A robot's trunk lifts on a cross axle. This piece turns on the axle's left half, holds three struts of the moving part and takes the pull of two opposed tendons. Datum: centre of the fixed node at the axle's left end; x along the axle, y up, z forward.

- Axle: 5 mm, fixed. Free length for this piece: x 8 to 35 mm.
- Struts: 4 mm tubes whose axes meet at x 13.8 on the axle and run toward (83, −43, −1), (30, −54, 14) and (79, −33, 81).
- Tendons: 0.4 mm lines ending in spliced loops, arriving at x 32.8 from an eye 13 mm behind the axle.
- At their greatest pull, 100 N, the hinge needs at least 0.5 N m.
- Swing −45° to 25°.
- Dry rooms; 600 a year.

Three struts leave in three odd directions from a piece that is also a bearing and a pulley. No simple mould opens on that, so it is printed from PA12 powder, which also runs dry on the axle.

A six-sided hub, 7.5 mm across the flats, has a 5.3 mm bore. With the sheave it is 26 mm long and leaves 0.3 mm at the node and 0.7 mm at the far end. This length keeps the struts from rocking.

The sheave runs at 12 mm on the tendon's middle: 100 N × 6 mm = 0.6 N m. The loops go round a 1.5 mm steel pin across the groove. At full pull the pin bears on the two 1 mm flanges with 100 / (1.5 × 2) = 33 MPa, high for nylon, so this needs a test.

The struts are glued in blind sockets, with about 1 mm of wall to keep glue off the axle. Two sockets run on into broad flat arms, 30 and 26 mm long, which lengthen the grip.

CAD program (build123d, mm):

```python
"""Knuckle A1. Its origin is where the struts' axes meet, at x 13.8 from the fixed node's centre; x along the axle, y up, z forward."""

import math
from build123d import *

TRUNK_ADAPTER = 4
BACK_PANEL = 6
BACK = TRUNK_ADAPTER + BACK_PANEL
MOUTH, HOPPER_R, FLARE = 80, 65, 0.22  # the panels' inner faces lie so far from the funnel's axis, and come nearer toward the back
FUNNEL = Pos(0, 5)  # that axis lies a little above the flange's
TENDON = 0.4
ANCHOR = (1.5, 3)  # a steel pin glued across each groove, which the tendons' spliced eyes go round
STRUT_SIZES, AXLE_SIZES = (5, 4, 3, 2, 2), (5, 4, 3, 3)  # cell by cell, from the root
STRUT_STEP = 2
NODE_WALL, SOCKET_GRIP = 1, 3  # a socket grips so much more than its strut's diameter
GLUE_PLAY, RUN_PLAY = 0.15, 0.3
ROOTS = {"left": (-87, 65, 85), "right": (87, 65, 85), "foot": (0, -100, 85.5), "roof": (-45, 62, MOUTH)}
NODES = {
    "A3": ((0, -34, 140), ("foot",)),
    "A1": ((-52, 41, 225), ("roof", "left", "A3")),
    "A2": ((52, 41, 225), ("right", "A3")),
    "B2": ((31, -2, 224), ("A2k", "A1k")),
    "A4": ((-22, -13, 239), ("A1k", "B2")),
    "B1": ((27, 8, 306), ("A1k", "A2k", "B2")),
    "B3": ((-1, -48, 241), ("A4k", "B1k")),
    "D1": ((-21, -66, 288), ("B1k", "B3", "A4k")),
    "D3": ((23, -64, 250), ("B3", "D1")),
    "D2": ((38, -66, 288), ("B1k", "A4k", "D3")),
    "E3": ((21, -96, 275), ("D2k", "D1k")),
    "E1": ((-22, -98, 307), ("D1k", "E3")),
    "E2": ((30, -97, 318), ("D2k", "E3", "D1k")),
    "F1": ((-7, -126, 291), ("E1k", "E2k")),
    "F2": ((26, -136, 343), ("E2k", "E1k", "F1")),
    "F3": ((25, -144, 283), ("F1", "F2", "E2k")),
    "G2": ((56, -165, 308), ("F2", "F3", "E2k")),
    "G1": ((3, -163, 307), ("F3", "F2", "G2")),
    "G3": ((31, -170, 336), ("F2", "G1", "G2")),
}
FLAT_ARMS = {("A1k", "A4"): (30, 12), ("A1k", "B1"): (26, 9), ("A2k", "B2"): (24, 10), ("A2", "right"): (28, 10), ("A4", "A1k"): (20, 10), ("B3", "A4k"): (24, 12)}  # long and broad
LINK_SHEET = 1.5
LINK_BREADTH = (14, 8)
LINK_TONGUE = (16, 30)
HINGES = {"trunk lift": ("A1", "A2", (-45, 25)), "trunk sway": ("A4", "B1", (-25, 25)), "trunk curl": ("D2", "D1", (-25, 35)), "trunk tip": ("E2", "E1", (-25, 35))}
AXLE_SOCKETS = {"A1": 8, "A2": 8, "A4": 6, "B1": 15, "D2": 7, "D1": 9, "E2": 6.5, "E1": 5.5}  # so long that each knuckle clears its node's struts
KNUCKLES = ((5.5, 17.5), (3.5, 3.5), (3.5, 3.5), (3.5, 3.5))  # each hinge's hubs: from the knuckle's centre toward its node, and away from it
SHEAVES = ((12, 0), (10, 5), (10, 0.5), (10, 4))  # each hinge's sheave on the tendon's middle, and the neck that keeps it clear of its knuckle's struts
SHEAVE_W, SHEAVE_FLANGE, SHEAVE_RIM = 3, 1, 0.7
EYES = (("mast", 0), ("B2", 4.2), ("D3", 3.7), ("E3", 3.7))
UP = (Align.CENTER, Align.CENTER, Align.MIN)
DOWN = (Align.CENTER, Align.CENTER, Align.MAX)


def polar(r, angle, z=0):
    return Vector(r * math.cos(math.radians(angle)), r * math.sin(math.radians(angle)), z)


def tan(angle):
    return math.tan(math.radians(angle))


def circle_of(r, angles, z=0):
    return [polar(r, a, z) for a in angles]


def corners(profile):
    """A profile's corners (r, z); a third number chamfers that corner."""
    points = []
    for k, p in enumerate(profile):
        if len(p) == 2:
            points.append(p)
            continue
        for q in (profile[k - 1], profile[(k + 1) % len(profile)]):
            share = p[2] / math.dist(p[:2], q[:2])
            points.append((p[0] + (q[0] - p[0]) * share, p[1] + (q[1] - p[1]) * share))
    return points


def outline(points, plane=Plane.XY):
    return plane * Face(Wire.make_polygon([(p[0], p[1], 0) for p in map(tuple, points)]))


def half_section(profile):
    return outline(corners(profile), Plane.XZ)


def ring(inner, outer, low, high, edge=0):
    return [(r, z, edge) if edge else (r, z) for r, z in ((inner, low), (outer, low), (outer, high), (inner, high))]


def bore(places, d, depth):
    """Holes that run from each place against its z."""
    with Locations(*places):
        Cylinder(d / 2, depth, align=DOWN, mode=Mode.SUBTRACT)


def side(angle, out=0):
    """A facet: its direction, its distance in the mouth, and its flare."""
    return angle, HOPPER_R + out * math.hypot(1, FLARE), FLARE


def distance(facet, z):
    return facet[1] - facet[2] * (MOUTH - z)


def facet_plane(facet):
    """At a facet's back edge: x round the hopper, y forward, z outward."""
    return Plane(polar(distance(facet, BACK), facet[0], BACK), x_dir=polar(1, facet[0] + 90), z_dir=polar(1, facet[0], -facet[2]))


STRUTS = [(source, name) for name, (_, sources) in NODES.items() for source in sources] + [hinge[:2] for hinge in HINGES.values()]
AXLE_MATE = {p: q for a, b, _ in HINGES.values() for p, q in ((a, b), (b, a))}


def hinge_of(name):
    return next(k for k, hinge in enumerate(HINGES.values()) if name[:2] in hinge)


def cell_of(name):
    return 0 if name in ROOTS else hinge_of(name) + 1 if name.endswith("k") else cell_of(NODES[name][1][0])


def strut_d(name):
    return STRUT_SIZES[cell_of(name)]


def centre(name):
    if name.endswith("k"):
        return centre(name[:-1]) + toward(name[:-1], AXLE_MATE[name[:-1]]) * (AXLE_SOCKETS[name[:-1]] + RUN_PLAY + KNUCKLES[hinge_of(name)][0])
    return Vector(ROOTS[name] if name in ROOTS else NODES[name][0])


def toward(a, b):
    return (centre(b) - centre(a)).normalized()


def neighbours(name):
    return [a if b == name else b for a, b in STRUTS if name in (a, b)]


def set_back(name, far):
    """How far from a node's centre a strut must end to clear the others; in a knuckle a wall keeps the glue from the axle."""
    if name in ROOTS:
        return 0
    r, angles = strut_d(name) / 2, [toward(name, far).get_angle(toward(name, other)) for other in neighbours(name) if other != far]
    clear = (r + 0.2) / tan(min([90, *angles]) / 2)
    if name[:2] not in AXLE_MATE:
        return clear
    slope, wall = math.radians(toward(name, far).get_angle(toward(name, AXLE_MATE[name[:2]]))), NODE_WALL if name.endswith("k") else 0.2
    return max(clear, (AXLE_SIZES[hinge_of(name)] / 2 + wall + r * abs(math.cos(slope))) / math.sin(slope))


def strut_length(a, b):
    return int(((centre(b) - centre(a)).length - set_back(a, b) - set_back(b, a)) // STRUT_STEP * STRUT_STEP)


def strut_end(name, far):
    spare = (centre(far) - centre(name)).length - strut_length(name, far) - set_back(name, far) - set_back(far, name)
    return set_back(name, far) + spare * (0 if name in ROOTS else 1 if far in ROOTS else 0.5)


def along(name, far):
    """From a node's centre: z along a strut, y as nearly toward the front as may be; on a strut that runs back to the hopper, sideways."""
    way = toward(name, far)
    across = link_frame().x_axis.direction if far == "roof" else Vector(1, 0, 0) if far in ROOTS else Vector(0, 0, 1)
    return Plane((0, 0, 0), x_dir=across.cross(way), z_dir=way)


def hexagon_at(plane, flats, z):
    return [plane.from_local_coords(p) for p in circle_of(flats / math.sqrt(3), range(0, 360, 60), z)]


def oblong_at(plane, broad, thick, z):
    return [plane.from_local_coords((a * broad / 2, b * thick / 2, z)) for a in (-1, 1) for b in (-1, 1)]


def socketed(name):
    return [far for far in neighbours(name) if far != AXLE_MATE.get(name)]


def gusset(name, more=()):
    """A faceted block that is spanned between its sockets' mouths, with its flat arms."""
    d, points = strut_d(name), list(more)
    flats = d + 2 * NODE_WALL
    for far in socketed(name):
        if far == "roof":
            points += [p for z in (0, LINK_TONGUE[1]) for p in oblong_at(along(name, far), LINK_BREADTH[1] + 2.4 * NODE_WALL, LINK_SHEET + 2.4 * NODE_WALL, z)]
        else:
            points += [p for z in (0, strut_end(name, far) + SOCKET_GRIP + d) for p in hexagon_at(along(name, far), flats, z)]
    ConvexPolyhedron(points)
    for (near, far), (length, broad) in FLAT_ARMS.items():
        if near == name:
            ConvexPolyhedron([p for z, wide in ((1, d), (0.4 * length, broad), (length, 0.75 * broad)) for p in oblong_at(along(name, far), wide, flats + 0.2, z)])


def sockets(name):
    """A knuckle's sockets are all blind. A node goes onto its first strut; those that follow are pushed in through it."""
    for k, far in enumerate(socketed(name)):
        if far == "roof":
            with Locations(along(name, far).offset(LINK_TONGUE[0])):
                Box(LINK_BREADTH[1] + GLUE_PLAY, LINK_SHEET + GLUE_PLAY, LINK_TONGUE[1], align=UP, mode=Mode.SUBTRACT)
        else:
            with Locations(along(name, far).offset(-15 if name in NODES and far in NODES[name][1][1:] else strut_end(name, far))):
                Cylinder((strut_d(name) + GLUE_PLAY) / 2 + 0.005 * k, 60, align=UP, mode=Mode.SUBTRACT)


def hinge_frame(k):
    """At a hinge's first node: z along the axle, x toward the piece that its tendons come from."""
    a, b, _ = list(HINGES.values())[k]
    back, axis = Vector(0, 0, -1) if k == 0 else centre(EYES[k][0]) - centre(a), toward(a, b)
    return Location(Plane(centre(a), x_dir=back - axis * back.dot(axis), z_dir=axis))


def sheave_at(k):
    return AXLE_SOCKETS[list(HINGES.values())[k][0]] + RUN_PLAY + sum(KNUCKLES[k]) + SHEAVES[k][1] + SHEAVE_W / 2


def anchor_seat(at, groove):
    """A hole for the anchor pin from its place down, and room round it in the groove, which lies so far below."""
    bore([at], ANCHOR[0] + GLUE_PLAY, ANCHOR[1])
    bore([at * Pos(0, 0, -groove[0])], ANCHOR[0] + 2 * TENDON + 0.4, groove[1] - groove[0])


def sheave_anchor(k):
    return hinge_frame(k) * Pos(ANCHOR[0] / 2 + TENDON - SHEAVES[k][0] / 2, 0, sheave_at(k) + SHEAVE_W / 2)


def link_frame():
    """On the roof's inner face, over the link's root: y toward its node, z outward."""
    roof = Plane(FUNNEL * Location(facet_plane(side(90))))
    root, end = (roof.to_local_coords(centre(name)) for name in ("roof", "A1"))
    return Location(roof) * Location(Plane((root.X, root.Y, 0), x_dir=(end.Y - root.Y, root.X - end.X, 0), z_dir=(0, 0, 1)))


name = "A1k"

k = hinge_of(name)
driven = list(HINGES.values())[k][0] == name[:-1]
(outer, inner), (sheave, neck), at = KNUCKLES[k], SHEAVES[k], along(name[:-1], name)
with BuildPart() as hub:
    gusset(name)
    ConvexPolyhedron([p for z in (-outer, inner + neck * driven) for p in hexagon_at(at, AXLE_SIZES[k] + 2.5 * NODE_WALL, z)])
    if driven:
        low, rim, axis = inner + neck, sheave / 2 + SHEAVE_RIM, Location(at).z_axis
        revolve(at * half_section(ring(0, rim, low, low + SHEAVE_W)), axis)
        revolve(at * half_section(ring((sheave - TENDON) / 2, rim + 0.1, low + SHEAVE_FLANGE, low + SHEAVE_W - SHEAVE_FLANGE)), axis, mode=Mode.SUBTRACT)
        anchor_seat(Pos(-centre(name)) * sheave_anchor(k), (SHEAVE_FLANGE, SHEAVE_W - SHEAVE_FLANGE))
    with Locations(at):
        Cylinder((AXLE_SIZES[k] + RUN_PLAY) / 2, 60, mode=Mode.SUBTRACT)
    sockets(name)

result = hub.part
```
